A vertically sliding door of 4 kg is counterweighted to within about 2 N, and one of these parts at each side must add enough drag to hold it at any height while the hand force stays below 25 N. Each sits on a fixed wall and rubs on a flat painted sheet that travels 410 mm up and down, 12.7 mm from the wall; with the door shut, the sheet ends 3.5 mm below the wall's top edge. The free strip of wall is 13.5 mm wide, between a ball slide and a rope slot. The part goes in from above when the door is already hung. Supply 300 a year.

Drag has to come from a light, lasting squeeze, without a spring or an adjuster. Hard felt gives both the spring and the rubbing face, and it doesn't scratch paint. The block is cut 13.7 mm thick for a gap of 12.7, so it is squeezed by 1 mm, or 7%. The drag this gives must be tested, since felt varies.

Its width of 12 mm fits the 13.5 mm strip, and its height of 26 mm spreads the rubbing. The rubbing face has a 2 mm chamfer at its top and bottom edges. The lower one lets the block be pushed down between wall and sheet, and with both the block fits either way up. It is laser-cut from felt and glued to the wall.

CAD program (CadQuery, mm):

```python
"""Door brake. Its glued face lies on the wall at z = 0, and y is vertical."""

import cadquery as cq

SLIDE_T = 12.7
BRAKE_SQUEEZE = 1

result = (
    cq.Workplane("XY")
    .box(12, 26, SLIDE_T + BRAKE_SQUEEZE, centered=(True, True, False))
    .faces(">Z")
    .edges("|X")
    .chamfer(2)  # lead-in
)
```
